- Holds a cargo carrier at a fixed distance below a drone's inner frame, through the plastic belly skin.
- From the frame's underside, the carrier's upper face lies 17 mm down. Both faces are flat aluminium sheet.
- An M5 screw passes through the middle and clamps the stack with up to 3 kN.
- The skin has a Ø10.4 hole there, in which the piece is bonded and must close the gap to rain.
- Landings add a pull of about 130 N at each screw.
- Needed: 160 a year, four to an aircraft.

The screw's clamping force must pass from sheet to sheet without resting on the plastic skin, which would creep and let the screw go slack. A plain metal tube does that.

I saw it from drawn 6061-T6 tube, 10 × 2 mm. Only the length matters, 17 mm with square ends, and a saw stop gives that.

The outside leaves 0.2 mm a side in the skin's 10.4 mm hole, enough for adhesive to seal it. The 6 mm bore clears the M5 screw by 0.5 mm a side.

The ring's area is π/4 × (10² − 6²) = 50 mm². Under 3 kN it carries 60 MPa, far below yield. The landing pull of 130 N only relieves the clamped joint a little.

The model, in CadQuery:

```python
"""Carrier spacer. It stands on the carrier's upper face, z = 0, and reaches up to the frame's underside.

FRAME_LOW, FRAME_UNDER and CARRIER_TOP are heights from the plane of the drone's arms; only their difference counts here.
"""

import cadquery as cq

FRAME_T = 2
FRAME_LOW = -57
FRAME_UNDER = FRAME_LOW - FRAME_T
CARRIER_TOP = -76
SPACER_D, SPACER_WALL, SPACER_L = 10, 2, FRAME_UNDER - CARRIER_TOP

spacer = (
    cq.Workplane("XY")
    .circle(SPACER_D / 2)
    .circle(SPACER_D / 2 - SPACER_WALL)
    .extrude(SPACER_L)
)

result = spacer
```
